This piece joins a torch's support arm to a robot's tool flange. Datum: the flange's face and axis, z toward the torch.

The flange has a 62 h7 spigot that runs back 6 mm to a 70 mm shoulder, eight M4 threads 9 mm deep on a 56 mm circle at 0°, 45° and so on, and a 4 mm pin standing 7 mm proud at 28 mm radius, 22.5°. The support arm stands on your front face at z = 12. Its foot is 32 mm wide (x) and 14 mm deep, centred at y = −31, with two M6 threads at x = ±7.

Leave 40 mm clear in the middle for the torch cable. A blocked torch can push 100 N sideways, 428 mm from the flange. Spatter and dust; 1,000 a year.

Everything is round about one axis, so the adapter is turned from 6061-T6, drilled and anodised. Aluminium keeps the payload for the torch.

A 62 mm recess, 5 mm deep, centres it on the spigot and stops 1 mm short of the shoulder, so the faces meet first. The body is 12 mm thick with a 42 mm bore. Four M4 screws at 45° hold it. Those places leave the heads clear of the arm's foot; one at y = −28 would lie beneath it. A 4.2 mm hole, 8 mm deep, takes the pin, so the torch returns to the same angle.

The arm's two M6 screws come from the flange side, with their heads sunk below the seat. They are tightened on the bench and then shut in. The blocked torch puts 100 × 0.416 = 42 N m on the arm's foot; at a 7 mm lever that is about 3 kN a screw, well under an M6's preload. The 78 mm outside leaves 1.7 mm round their counterbores.

CAD program (OpenSCAD, mm):

```openscad
// Torch adapter.

$fn = 192;
eps = 0.01;

CLEAR_M4 = 4.5;
CLEAR_M6 = 6.6;

ADAPTER_T = 12;
TORCH_ARM_Y = 24;
TORCH_ARM_T = 14;
TORCH_ARM_SCREWS = [for (x = [-7, 7]) [x, -TORCH_ARM_Y - TORCH_ARM_T / 2]];

FLANGE_PIN = polar(28, 22.5);
ADAPTER_SCREWS = ring(56, 4, 45);
ADAPTER_D = 78;
RECESS_D = 62;
BORE_D = 42;
BOTTOM = -5;
EDGE = 0.6;
HEAD_D = 11;
HEAD_DEPTH = 11.5;
PIN_D = 4.2;
PIN_DEPTH = 8;

function polar(r, angle) = [r * cos(angle), r * sin(angle)];

function ring(d, count, start = 0) =
    [for (k = [0 : count - 1]) polar(d / 2, start + k * 360 / count)];

// The half section (diameter, z) of a turned piece.
module section(profile) {
    polygon([for (p = profile) [p[0] / 2, p[1]]]);
}

// Holes drilled upwards from a level.
module drilled(level, places, d, depth, through = false) {
    for (at = places)
        translate([at[0], at[1], level - eps])
            cylinder(d = d, h = depth + eps + (through ? eps : 0));
}

module turned() {
    rotate_extrude()
        section([
            // outside
            [ADAPTER_D - 2 * EDGE, BOTTOM],
            [ADAPTER_D, BOTTOM + EDGE],
            [ADAPTER_D, ADAPTER_T - EDGE],
            [ADAPTER_D - 2 * EDGE, ADAPTER_T],
            // inside
            [BORE_D + 2 * EDGE, ADAPTER_T],
            [BORE_D, ADAPTER_T - EDGE],
            [BORE_D, EDGE],
            [BORE_D + 2 * EDGE, 0],
            [RECESS_D, 0],
            [RECESS_D, BOTTOM + EDGE],
            [RECESS_D + 2 * EDGE, BOTTOM]
        ]);
}

difference() {
    turned();

    // flange screws
    drilled(0, ADAPTER_SCREWS, CLEAR_M4, ADAPTER_T, through = true);

    // arm screw heads
    drilled(BOTTOM, TORCH_ARM_SCREWS, HEAD_D, HEAD_DEPTH);

    // arm screws
    drilled(BOTTOM + HEAD_DEPTH, TORCH_ARM_SCREWS, CLEAR_M6,
            ADAPTER_T - BOTTOM - HEAD_DEPTH, through = true);

    // pin
    drilled(0, [FLANGE_PIN], PIN_D, PIN_DEPTH);
}
```
